- The idler of a rubber track turns on this fixed axle, which slides to tension the track and is then clamped.
- Datum: the track's centre plane, outboard positive.
- Two 6205 bearings (25 × 52 × 15 mm), inner faces at ±13 mm, in a hub with a 44 mm bore between them.
- A fork pushes the axle at 45 to 53 mm on both sides; its slots are 20.25 mm wide. Spacer sleeves of the same bore fill the rest, out to the side plates.
- Side plates: 5 mm thick, outer faces at −78 and +99 mm, slots 20.5 mm wide.
- Inboard: M16 lock nut, 19.6 mm high, on a 3 mm washer. Outboard: a cap 8 mm thick, drawn on by an M10 × 30 countersunk screw.
- Track load: 8.1 kN, plus shocks from stones.
- Mud, water. 160 a year.

The fork's slots settle the shank: 19.8 mm. That is also where the axle is weakest. Each fork arm pushes with 4.05 kN, 21 mm outside the bearing, which makes 85 N m and 112 MPa. Stones multiply that, so I take 42CrMo4 bar that comes quenched and tempered.

From the middle outward the axle steps down only: a 30 mm collar between ±13 mm as a stop for both bearings, 25 mm seats with a light press, then the shank. Bearings and sleeves can all go on from the ends.

The shank stops 1 mm inside each side plate's outer face, so nut and cap squeeze the plates instead of the axle's shoulder. Inboard there is an M16 stud 27 mm long. Outboard an M10 thread goes 24 mm into the end; the screw uses 21 of them. The hole's point stops well outboard of the fork, where the bending is. Each end is turned in one clamping, then zinc plated. 8 µm of zinc adds 0.016 mm to a diameter, so the bearing seats are turned to 24.994 mm and come out at the 25.01 mm drawn; otherwise the light press would become a heavy one and take up the bearings' play.

The part in FreeCAD (millimetres):

```python
"""Idler axle. Once the track is tight, a nut inboard and a cap outboard clamp it to both side plates, and so tie their tails together."""

import FreeCAD as App
import Part
from FreeCAD import Vector

PLATE = 5
PRESS = 0.01
SLIP = 0.1
PITCH = {3: 0.5, 4: 0.7, 6: 1, 8: 1.25, 10: 1.5, 12: 1.75, 16: 2, 20: 2.5}
TRACK_X = 501
INNER_X, OUTER_X = 423, 595  # inboard faces of the side plates
ROLLER_BEARING = (20, 47, 14)
SHANK_D = ROLLER_BEARING[0] - 2 * SLIP
STUD_D = 16
STUD_L = 27
AXLE_IN, AXLE_OUT = INNER_X + 1 - TRACK_X, OUTER_X + PLATE - 1 - TRACK_X
IDLER_BEARING = (25, 52, 15)
IDLER_SEAT = 13
IDLER_COLLAR_D = 30
END_TAP = 24


def turned(*section):
    """A round body about Z from its half section, corner by corner as (radius, z)."""
    points = [Vector(r, 0, z) for r, z in section]
    face = Part.Face(Part.makePolygon(points + points[:1]))
    return face.revolve(Vector(0, 0, 0), Vector(0, 0, 1), 360)


def bearing_seat(collar, seat, bearing):
    """Half section from an axle's collar outward: the bearing's seat, and its lead-in from the shank."""
    r, end = (bearing[0] + PRESS) / 2, seat + bearing[2]
    return [(collar / 2, seat), (r, seat), (r, end - 0.5 - (bearing[0] - ROLLER_BEARING[0]) / 2), (SHANK_D / 2, end)]


def shank_end(shoulder):
    return [(SHANK_D / 2, shoulder - 0.5), (SHANK_D / 2 - 0.5, shoulder)]


def stud_end(shoulder, length=STUD_L):
    r, depth = STUD_D / 2, 0.8 * PITCH[STUD_D]
    return shank_end(shoulder) + [(r, shoulder), (r, shoulder + length - depth), (r - depth, shoulder + length), (0, shoulder + length)]


def axle(seat, outboard):
    """Inboard, every axle has a stud."""
    return turned(*[(r, -z) for r, z in (seat + stud_end(-AXLE_IN))[::-1]], *seat, *outboard)


floor = AXLE_OUT - END_TAP
hole = [(5, AXLE_OUT), (5, floor), (4.25, floor), (4.25, floor - 6.5), (0, floor - 9)]

result = axle(bearing_seat(IDLER_COLLAR_D, IDLER_SEAT, IDLER_BEARING), shank_end(AXLE_OUT) + hole)
Part.show(result)
```
